A red band round a microscope objective tells the user it's the 4x.

- It sits in a groove with a 23.1 mm floor, 1.45 mm wide, in a body 24.5 mm across.
- It goes on from the front, over a 24.5 mm land, by hand and in one movement.
- Once in place it must lie flush, stay put without adhesive and not turn loosely.
- The side facing the user's hand, at the rear, should look and feel smooth. The front face is hidden by the groove's wall.
- It is wiped with 70% ethanol and used at 5 to 40 °C.
- 50,000 a year, at a cost of cents.

To pass the land and then grip a smaller floor, the band has to be elastic. I mould it in red TPU, which at this volume costs little per piece and carries its colour all through.

It is 22.8 mm inside and 24.2 mm outside. In the groove it stretches by 0.3 mm, or 1.3%, which holds it and brings the outside flush at 24.5 mm. Going over the land it stretches by 1.7 / 22.8 = 7.5% for a moment. The width of 1.3 mm leaves 0.15 mm of play, so it drops in without being squeezed.

The rear outer edge is rounded by 0.2 mm. The front one stays square because the mould parts there; the parting line and the gate end up against the groove's wall. Resistance to repeated ethanol wiping is to be tested.

The part in OpenSCAD (millimetres):

```openscad
// Code ring. The elastic ring that tells the magnification, as moulded; stretched into its groove it lies flush.

$fn = 96;

EDGE = 0.2; // broken edges
SLEEVE_D = 24.5;
GROOVE_W = 1.45;
GROOVE_D = 23.1;
// moulded so much under the groove's diameter and width
CODE_RING_STRETCH = 0.3;
CODE_RING_PLAY = 0.15;

width = GROOVE_W - CODE_RING_PLAY;

// The section of the ring between two diameters, from z on, its lower outer edge rounded.
module ring_section(d0, d1, z, width, edge) {
    polygon(concat(
        [[d0 / 2, z + width], [d0 / 2, z]],
        [for (a = [-90 : 7.5 : 0])
            [d1 / 2 - edge + edge * cos(a), z + edge + edge * sin(a)]],
        [[d1 / 2, z + width]]
    ));
}

// the mould parts at the other edge
rotate_extrude()
    ring_section(GROOVE_D - CODE_RING_STRETCH, SLEEVE_D - CODE_RING_STRETCH, -width / 2, width, EDGE);
```
